On a small classroom robot this piece carries the left arm. It sits on a servo in the torso and holds the arm's next joint, whose axis runs fore and aft.

Datum: the torso servo's axis, at the end face of its boss; stay outboard of that face. The arm's axis is 15.1 mm outboard and 4.5 mm lower. The arm has a pin head in front, 4.5 mm across, from 13.65 to 15.35 mm ahead of the datum, and a servo horn behind, its rear face 15.45 mm back. The torso servo's horn ends 3.1 mm outboard. Both horns have a 6.6 mm hub and a 10.7 mm arm, and both shafts are tapped M2.

The arm's end sweeps a radius of 9.8 mm through 110°, and its servo's ear, from 2.85 to 4.85 mm behind the datum, sweeps 10.5 mm. Pupils pull on the hanging arm with 20 N, and each servo stalls at 0.18 N m. 200 robots a year, one each.

A fork does both jobs: a bridge on the torso servo's horn, and two cheeks that reach out to the arm's axis. The bridge is 33.5 × 13.5 mm and 3.1 mm thick and clears the servo's boss by 1.3 mm. Its outer face is 10.7 mm from the arm's axis, only 0.2 mm beyond the sweep of the arm servo's ear, which keeps the arm close to the body. The head of the torso servo's M2 screw stands 1.3 mm proud of that face: the ear passes 0.85 mm behind it, and the rest of the arm's end clears it by 0.15 mm. Sintered parts vary by more than the gaps of 0.15 and 0.2 mm, so swing each arm through its 110° at assembly, and file its end where it rubs.

Pulled with 20 N, each cheek takes 10 N at 10.7 mm. On a section of 2.8 × 12.4 mm that is 107 / 72 = 1.5 MPa, which is little for PA12. Blends of 2 mm radius ease the corners at the bridge.

The front cheek springs over the pin head through a ramped groove; the rear one, 3.6 mm thick, slides over the horn, and an M2 screw locks it. So the arm goes on in one straight move. The yoke is sintered on its side, so that the cheeks bend along the layers and don't split between them.

The part in FreeCAD (millimetres):

```python
"""Left shoulder yoke. Origin on the torso servo's axis, at the bridge's inner face, 1.3 outboard of the datum; z points to the torso, x up, y back."""

import math
import FreeCAD as App
import Part
from FreeCAD import Vector

BOSS_H = 24
SPLINE_H = 2.6
HORN_R, HORN_TIP_R, HORN_ARM, HORN_T, HORN_WEB, HORN_FIT = 3.3, 1.7, 9, 1.6, 0.5, 0.2
RIB_R, RIB_CRUSH = 0.6, 0.07  # crush ribs in the horn's seat
HORN_TOP = BOSS_H + SPLINE_H + HORN_WEB
IDLE_WALL = 2
PIN_HEAD_D = 4.5
PIN_HEAD_H = 1.7
PIN_BARB, PIN_FIT, CHANNEL_L = 0.75, 0.15, 9
MARK_W, MARK_DEEP, MARK_SPAN = 0.6, 0.4, (3.8, 13)  # the lines that a joint is zeroed by
IDLE_IN, IDLE_OUT = -IDLE_WALL - 0.3, -5.1
DRIVEN_IN, DRIVEN_OUT = BOSS_H + 0.8, 28.4
FORK_MID = (IDLE_OUT + DRIVEN_OUT) / 2
FORK_HALF = DRIVEN_OUT - FORK_MID
CLEAR_D = 2.3
HEAD_ROOM_D = 4.4
YOKE_W, YOKE_T, YOKE_R, YOKE_OFFSET = 13.5, 3.1, 6.2, 4.5
SHOULDER_YOKE_L = 13.8
YOKE_GAP, YOKE_SKIN = 1.3, 1  # over the servo's boss; under the screw's head
YOKE_EDGE, YOKE_BLEND = 0.5, 2


def brick(x0, x1, y0, y1, z0, z1):
    return Part.makeBox(x1 - x0, y1 - y0, z1 - z0, Vector(x0, y0, z0))


def post(d, z0, z1, x=0, y=0):
    return Part.makeCylinder(d / 2, z1 - z0, Vector(x, y, z0))


def frame(origin, x_dir, z_dir):
    """A place, given by its origin and its x and z directions."""
    x_dir, z_dir = Vector(*x_dir), Vector(*z_dir)
    return App.Placement(Vector(*origin), App.Rotation(x_dir, z_dir.cross(x_dir), z_dir, "ZXY"))


def wrap(circles):
    """The outline that wraps the circles (u, v, radius), which are given anticlockwise."""
    pairs = list(zip(circles, [*circles[1:], circles[0]]))
    normals = [math.atan2(b[1] - a[1], b[0] - a[0]) - math.acos((a[2] - b[2]) / math.dist(a[:2], b[:2])) for a, b in pairs]
    rim = lambda c, t: Vector(c[0] + c[2] * math.cos(t), c[1] + c[2] * math.sin(t), 0)
    edges = []
    for (a, b), before, after in zip(pairs, [normals[-1], *normals], normals):
        middle = before + (after - before) % math.tau / 2
        edges.append(Part.Arc(rim(a, before), rim(a, middle), rim(a, after)).toShape())
        edges.append(Part.LineSegment(rim(a, after), rim(b, after)).toShape())
    return Part.Face(Part.Wire(edges))


def zero_line(pivot, along, out):
    """A line in a driven cheek's face. In the upright stance it lies along the servo and points to the hole in its ear."""
    line = brick(*MARK_SPAN, -MARK_W / 2, MARK_W / 2, -MARK_DEEP, 0)
    return line.transformed(frame(pivot, along, out).toMatrix())


def horn_seat(channel=True):
    """Keys the horn, whose arm points to +x and wedges between four crush ribs. In a fork's cheek it slides in from -x through a flared channel."""
    half, flank = HORN_R + HORN_FIT, math.asin((HORN_R - HORN_TIP_R) / HORN_ARM)
    ribs = [(x + (r + RIB_R - RIB_CRUSH) * math.sin(flank), s * (r + RIB_R - RIB_CRUSH) * math.cos(flank))
            for x, r in ((0, HORN_R), (HORN_ARM, HORN_TIP_R)) for s in (1, -1)]
    up = Vector(0, 0, HORN_TOP - BOSS_H)
    outline = wrap([(0, 0, half), (HORN_ARM, 0, HORN_TIP_R + HORN_FIT)])
    seat = outline.translated(Vector(0, 0, BOSS_H)).extrude(up)
    if channel:
        points = [(0, -half), (0, half), (-half, half), (-CHANNEL_L, half + 1), (-CHANNEL_L, -half - 1), (-half, -half), (0, -half)]
        flare = Part.Face(Part.makePolygon([Vector(x, y, BOSS_H) for x, y in points]))
        seat = seat.fuse(flare.extrude(up)).removeSplitter()
    for x, y in ribs:
        seat = seat.cut(post(2 * RIB_R, HORN_TOP - HORN_T, HORN_TOP, x, y))
        if not channel:  # lead-in for a horn that is pushed in along its axis
            seat = seat.cut(Part.makeCone(RIB_R - HORN_FIT, RIB_R, RIB_R, Vector(x, y, HORN_TOP - HORN_T - RIB_R)))
    return seat.fuse(post(CLEAR_D, HORN_TOP, HORN_TOP + 5)).removeSplitter()


def pin_seat():
    """A blind socket for the pivot pin's head, reached from -x over a ramp that springs the cheek aside.
    The head can't tip or lift over the barb: the pin is fast in the link, and the screwed horn locates the link. A blade under the cheek lets it go."""
    r, floor = PIN_HEAD_D / 2 + PIN_FIT, -IDLE_WALL - PIN_HEAD_H
    half = r - PIN_FIT / 3
    points = [(0, -IDLE_WALL), (-CHANNEL_L, -IDLE_WALL), (-CHANNEL_L, floor - PIN_FIT), (-2.5 * r, floor - PIN_FIT),
              (-1.4 * r, floor + PIN_BARB), (0, floor + PIN_BARB), (0, -IDLE_WALL)]
    ramp = Part.Face(Part.makePolygon([Vector(x, -half, z) for x, z in points])).extrude(Vector(0, 2 * half, 0))
    return ramp.fuse(post(2 * r, floor - PIN_FIT, -IDLE_WALL)).removeSplitter()


def yoke_fork(length):
    return frame((-YOKE_OFFSET, -FORK_MID, -length), (0, 0, 1), (0, 1, 0))


YOKE_MOUNT = frame((0, 0, YOKE_GAP + BOSS_H), (0, -1, 0), (0, 0, -1))


def yoke(length, blend):
    """A bridge that sits on one servo's horn, with two cheeks that straddle the next servo."""
    half, corner = YOKE_W / 2, YOKE_EDGE + 0.1
    edge = half - corner
    cheek = [(edge, -corner, corner), (-edge, -corner, corner), (-YOKE_OFFSET, -length, YOKE_R), (edge, corner - YOKE_T, corner)]
    outline = wrap(cheek)
    outline.rotate(Vector(0, 0, 0), Vector(1, 0, 0), 90)
    outline.translate(Vector(0, FORK_HALF, 0))
    part = outline.extrude(Vector(0, -2 * FORK_HALF, 0))
    outside = [e for e in part.Edges if abs(e.CenterOfMass.y) > FORK_HALF - 0.01]
    part = part.makeFillet(YOKE_EDGE, outside)

    # the room between the cheeks, under the bridge
    room = brick(-YOKE_W, YOKE_W, IDLE_IN - FORK_MID, DRIVEN_IN - FORK_MID, -YOKE_T - 2 * length, -YOKE_T)
    # between the bridge and the cheeks
    inner = [e for e in room.Edges if e.BoundBox.XLength > YOKE_W and e.CenterOfMass.z > -length]
    part = part.cut(room.makeFillet(blend, inner))

    part = part.cut(zero_line((-YOKE_OFFSET, FORK_HALF, -length), (-1, 0, 0), (0, 1, 0)))
    part = part.cut(brick(-half - 1, MARK_DEEP - half, -MARK_W / 2, MARK_W / 2, -2 * YOKE_T, 0))  # zero mark for the torso servo: in the upright stance it meets the upright seam between the torso's front and back covers
    fork = yoke_fork(length).toMatrix()
    part = part.cut(horn_seat().transformed(fork))
    part = part.cut(pin_seat().transformed(fork))
    mount = YOKE_MOUNT.toMatrix()
    part = part.cut(horn_seat(False).transformed(mount))
    part = part.cut(post(HEAD_ROOM_D, HORN_TOP + YOKE_SKIN, HORN_TOP + 3).transformed(mount))
    return part.removeSplitter()


result = yoke(SHOULDER_YOKE_L, YOKE_BLEND)
Part.show(result)
```
